- One of two upright sides of a box boom that stands out from a saddle.
- Datum: root end, at the level of the boom's top face.
- Root plate: 770 high. Tip plate: 220 high, at 2430 from the root.
- The top plate, 9.53 thick, lies over the web's upper edge.
- A cable duct hangs on the outer face by five M6 screws, 78 below the datum, the first 299 from the root and the rest every 400. The screws are 10 long, and the duct's wall is 1.9 thick.
- Two diaphragms, 6.35 thick, are welded to the inner face; they start 750 and 1500 from the root.
- This side's share of the load: 1250 N at 2980 from the root, and 2.7 kN spread along the boom.
- Keep the outer half shallow, to pass over equipment on the deck.
- Annual need: 12.

Bending is greatest at the root: 1.25 × 2.98 + 2.7 × 1.215 = 7.0 kN m. There the web is at its full depth, and even without the top and bottom plates it sees only 8 MPa. It stays deep for 160 mm, then tapers to 220 mm at 1390 from the root. At that knee the moment is 2.6 kN m, and the web alone would see 37 MPa. The taper therefore saves weight far out and costs no needed strength.

I cut it by laser from 9.53 mm S355, which gives clean edges for the long welds. The two lower corners of the taper are rounded to 20 mm. The thickness also takes the duct's M6 threads directly, so nothing has to be welded on for them. But the fourth hole, 1499 mm from the root, comes out right where the second diaphragm is welded on, and an unbroken weld would run into its thread. So I have the holes tapped before welding, as the diaphragm then covers part of the fourth and would stop the tap, and the diaphragm's weld is left out for 15 mm above and below that hole, on both sides of the diaphragm. The screw itself ends 1.4 mm short of the inner face, so it clears the diaphragm. The upper edge starts 9.53 mm down, to let the top plate lie flush.

The part in CadQuery (millimetres):

```python
"""Duct side web."""

import cadquery as cq

T10 = 9.53
T25 = 25.4

SADDLE_Z = 1560
SADDLE_H = 770
SADDLE_Y = (-270, 430)
SADDLE_TOP = SADDLE_Z + SADDLE_H
BOOM_L = 2430
TIP_H = 220
KNEE = 1390
HEEL = 160
ROOT_Y = SADDLE_Y[0] - 2 * T25
DUCT_Y = (-520, -2355)
DUCT_Z = 2252
DUCT_SCREWS = [100 + 400 * k for k in range(5)]

duct = True

p = (
    cq.Workplane("XY")
    .polyline([(0, -T10), (BOOM_L, -T10), (BOOM_L, -TIP_H), (KNEE, -TIP_H), (HEEL, -SADDLE_H), (0, -SADDLE_H)])
    .close()
    .extrude(T10)
    .edges("|Z")
    .filter(lambda e: HEEL - 1 < e.Center().x < KNEE + 1)
    .fillet(20)
)
if duct:
    # M6, tapped before welding. The second diaphragm stands at the fourth hole: no weld for 15 above and below it, on both sides of the diaphragm
    p = (
        p.faces(">Z")
        .workplane(origin=(0, 0, T10))
        .pushPoints([(ROOT_Y - DUCT_Y[0] + x, DUCT_Z - SADDLE_TOP) for x in DUCT_SCREWS])
        .hole(6)
    )

result = p
```
